Design the piece that touches the floor at the end of a small walking robot's shin, for use indoors on desks and hard floors. It fixes to the outer face of a flat ABS plate, 25 mm wide, which stands 23.3 mm outside the knee axis, ends 43 mm below it with 6 mm corner radii, and has a 5.5 mm boss 17 mm below the axis and 5 mm off the plate's centreline. On the side away from the boss the plate's edge slopes in at 45 degrees from 28 mm below the axis up to 18 mm, where 15 mm of width is left. The shin stands between plumb and 8 degrees inward, the plate must never reach the floor first, and the piece carries 1.9 N with about 1.1 N of sideways scrub; pupils fit it without liquid glue, and we use 12,000 a year.

Grip and quiet on a desk call for something soft, and pupils need a fixing that they only press on. Self-adhesive EVA foam gives both, and a steel-rule die cuts outline and hole in one stroke.

A round foot can be turned any way, but its height counts: stuck about 1 mm too high, it lets the plate of a plumb shin reach the floor. Pupils therefore press it on with the plate's end on 1 mm card and the foot's rim on the table beside it. At 24 mm across it fits the 25 mm plate, but for 0.3 mm over the sloping edge, which does no harm. Centred 32 mm below the knee it clears the boss by 1 mm and stands 1 mm past the plate's end. It therefore stands on its rim, and with the shin leaning 8 degrees its outer edge is 2.4 mm lower than the plate.

The 10 mm thickness gives the rim its width on the floor when the shin is plumb; at 8 degrees the foot stands on its outer edge. The adhesive area is at most 424 mm², so 1.9 N shears it at about 5 kPa. Peel asks more of it: the load at the outer edge, 10 mm from the plate, and an outward scrub of 1.1 N, 12 mm below the foot's middle, bend the joint with up to 1.9 x 10 + 1.1 x 12 = 32 N mm, and pull on its lower edge at about 25 kPa. A 6 mm hole goes through the middle.

The 1 mm in hand when the shin is plumb is slim for soft foam, and needs a test under load. The test must be repeated with the shin at 8 degrees and 1.1 N of outward scrub, to show that the adhesive's lower edge does not peel.

CAD program (FreeCAD, mm):

```python
"""Foot. z = 0 is the face that sticks to the plate, and z points outward; the origin is the foot's middle, 32 mm below the knee axis."""

import FreeCAD as App
import Part
from FreeCAD import Vector

FOOT_D = 24
FOOT_T = 10
FOOT_HOLE_D = 6

foot = Part.makeCylinder(FOOT_D / 2, FOOT_T)
hole = Part.makeCylinder(FOOT_HOLE_D / 2, FOOT_T + 2, Vector(0, 0, -1))

result = foot.cut(hole)
Part.show(result)
```
